The foot of a walking robot pitches and rolls on two crossed pins. The block that holds both pins is wanted, 600 a year. Origin on the pitch axis, x across, y back, z up.

- Pitch pin: 8 mm g6, hardened, 70 long, along x. It turns in bushes whose flanges face the block at x = ±25.4.
- Roll pin: 8 mm g6, hardened, 40 long, along y at z = −15. Its bushes' flanges stand at y = ±9.
- Both pins must stay fixed in the block.
- Travel: pitch −39° to 41°, roll ±15°. Push rods behind pass close over the block's upper rear edge at the ends of travel. The cover in front is fixed to the foot and stays about 20 mm away.
- Load: two rods pull with 1.8 kN each while the toe carries 0.65 kN, so 4.2 kN passes from one pin to the other.

With its axes only 15 mm apart, the block has 7 mm of metal between two 8 mm pins, and must grip both. I make it in 42CrMo4, tempered. Cast by investment, its T shape needs little cutting: a bar 16 high for the pitch pin and a stem 16 wide for the roll pin.

The bores are 7.97 mm, so the pins are pressed in and turn only in their bushes. Over 17.8 mm of length, 4.2 kN gives 4200 / (8 × 17.8) = 29 MPa on the roll pin's bore.

The ends stand at x = ±25.3 and the sides at y = ±8.9, which leaves 0.1 mm to every flange. The sides are ground, because the flanges run against them. The upper edges are bevelled along the whole bar: the rear one makes room for the rods at full tilt, and the front one only matches it. Blackening alone hardly keeps off rust, so the block is oiled after it.

The part in FreeCAD (millimetres):

```python
"""Ankle cross. Both sides are ground: they run between the flanges of the foot's bushes."""

import FreeCAD as App
import Part
from FreeCAD import Vector

CROSS_DROP = 15
PRESS = 0.03
LEAD_IN = 0.3
ANKLE_EAR_X = 26
X, Y = Vector(1, 0, 0), Vector(0, 1, 0)

STOCK = 0.8
CROSS_BEVEL = 6
PIN_D = 8
CROSS_T = 17.8
CROSS_GROUND = 0.5
BUSH_FLANGE = (15, 1)
BUSH_SUNK = 0.4
BUSH_PLAY = 0.1


def ream(at, way, d, depth):
    """The room that a reamed through hole leaves, with its lead-in."""
    r = d / 2
    lead_in = Part.makeCone(r + LEAD_IN, r, LEAD_IN, at, way)
    return lead_in.fuse(Part.makeCylinder(r, depth - LEAD_IN, at + way * LEAD_IN, way))


def side_view(outline, x0, x1):
    """A prism across the robot, from its (y, z) outline."""
    points = [Vector(x0, y, z) for y, z in outline]
    return Part.Face(Part.makePolygon(points + points[:1])).extrude(X * (x1 - x0))


def front_view(outline, y0, y1):
    """A prism from front to back, from its (x, z) outline."""
    points = [Vector(x, y0, z) for x, z in outline]
    return Part.Face(Part.makePolygon(points + points[:1])).extrude(Y * (y1 - y0))


def whole_outline(half):
    return [*half, *((-x, z) for x, z in reversed(half))]


def cross_casting():
    half, side = ANKLE_EAR_X + BUSH_SUNK - BUSH_FLANGE[1] - BUSH_PLAY + STOCK, CROSS_T / 2 + CROSS_GROUND
    cross = front_view(whole_outline([(-half, 8), (-half, -8), (-8, -8), (-8, -CROSS_DROP - 8)]), -side, side)
    return cross.makeFillet(2, [e for e in cross.Edges if e.BoundBox.YLength > side])


end = ANKLE_EAR_X + BUSH_SUNK - BUSH_FLANGE[1] - BUSH_PLAY
side = CROSS_T / 2

# The bevels run on to a ridge above the cross; the ends and sides are at their machined sizes
ridge = side + CROSS_GROUND + 8 - CROSS_BEVEL
envelope = side_view([(-side, -50), (side, -50), (side, ridge - side), (0, ridge), (-side, ridge - side)], -end, end)

result = cross_casting().common(envelope)
result = result.cut(ream(Vector(0, side, -CROSS_DROP), -Y, PIN_D - PRESS, CROSS_T + CROSS_GROUND))
result = result.cut(ream(X * end, -X, PIN_D - PRESS, 2 * end + 1))
Part.show(result)
```
